The rear half of a robot's forearm is open on one side, for the wrist motors' cables. Close it.

Datum is the arm's rear face, on its centreline, in the milled joint plane. The arm's rim is 124 mm high at the datum and narrows to about 104 mm at 187 mm forward. M4 threads, 11 mm deep, lie at 11 mm forward, ±50, and at 175 mm forward, ±42. The next cover starts at 188 mm; its outer face is 32 mm above the joint and the two should look like one. Behind the datum, a housing that the arm turns against stands only 4 mm away. The cover carries a 55 × 30 mm label. It gets spatter and the odd knock from a workpiece. 600 a year.

To continue its neighbour, the cover has to be a 32 mm deep shell with a tapering outline. Sand casting in A356 round one core makes that with cheap patterns, and a 4 mm wall takes knocks.

It runs from the arm's rear face to 186 mm, which leaves a 2 mm seam and nothing that could rub on the housing behind. The outline follows the rim, from 62 to 52 mm each side of the centreline. Sides have 2° of draft, and the outer edge a 7 mm radius.

The screws stand in solid corners of the casting. The inner faces of these corners have 2° of draft too, which makes each corner 1 mm thicker at the roof than at the joint. If they ran straight over their 28 mm depth, the core would tear as it leaves its box. Their heads sit 26 mm above the joint in 8 mm counterbores, so a 4 mm high head ends 2 mm below the surface and M4 × 35 screws reach 9 mm into the arm. A raised land, about 58 × 34 mm on top, takes the label. Only the joint face is milled; the holes are drilled before painting.

The part in CadQuery (millimetres):

```python
"""Arm cover. X points forward, Y outward from the joint and Z up; the brief's datum is at (165, 84, 0)."""

import math
import cadquery as cq

STOCK = 2.5  # on cast faces that are machined
CLEARANCE = 4.5
COUNTERBORE = 8


def level_plane(level):
    """A workplane across Y, with its normal outward."""
    return cq.Workplane(cq.Plane(origin=(0, level, 0), xDir=(1, 0, 0), normal=(0, 1, 0)))


COVER_WALL = 4
ROOT_BACK = 165
BEAM_JOINT = 84
BEAM_OUTER = 116
COVER_SEAM, SEAM_GAP = 352, 2
SCREW_GRIP = 26
SINK_DEPTH = 7
ARM_COVER_SCREWS = [(176, -50), (176, 50), (340, -42), (340, 42)]


def side_cover_plan(inset):
    back, front = ROOT_BACK + inset, COVER_SEAM - SEAM_GAP / 2 - inset
    corners = [(back, inset - 62), (front, inset - 52), (front, 52 - inset), (back, 62 - inset)]
    return (
        cq.Sketch()
        .polygon(corners + corners[:1])
        .vertices("<X")
        .fillet(12 - inset)
        .reset()
        .vertices(">X")
        .fillet(10 - inset)
        .reset()
    )


def side_cover_skin():
    start = BEAM_JOINT - STOCK
    skin = (
        level_plane(start)
        .placeSketch(side_cover_plan(0))
        .extrude(BEAM_OUTER - start, taper=2)
        .faces(">Y")
        .edges()
        .fillet(7)
    )
    # land for a label
    label = cq.Sketch().push([(262, 0)]).rect(60, 36).reset().vertices().fillet(5).reset()
    return skin.union(level_plane(BEAM_OUTER - 1).placeSketch(label).extrude(2.5, taper=25))


def side_cover_room():
    start = BEAM_JOINT - STOCK - 2
    room = (
        level_plane(start)
        .placeSketch(side_cover_plan(COVER_WALL))
        .extrude(BEAM_OUTER - COVER_WALL - start, taper=2)
        .faces(">Y")
        .edges()
        .fillet(3)
    )
    for x, z in ARM_COVER_SCREWS:
        corner = -3 if x < 200 else 3
        post = (
            cq.Sketch()
            .push([(x + corner, z + math.copysign(3, z))])
            .rect(18, 18)
            .reset()
            .vertices()
            .fillet(6)
            .reset()
        )
        # widens toward the roof, so that the core leaves its box
        room = room.cut(
            level_plane(BEAM_JOINT - 10).placeSketch(post).extrude(BEAM_OUTER - BEAM_JOINT + 10, taper=-2)
        )
    return room


cover = side_cover_skin().cut(side_cover_room())

# machined joint face
cover = cover.cut(level_plane(BEAM_JOINT).center(260, 0).rect(320, 260).extrude(-(STOCK + 1)))

# screw holes, with sunk heads
result = (
    cover.copyWorkplane(level_plane(BEAM_JOINT + SCREW_GRIP + SINK_DEPTH))
    .pushPoints(ARM_COVER_SCREWS)
    .cboreHole(CLEARANCE, COUNTERBORE, SINK_DEPTH)
)
```
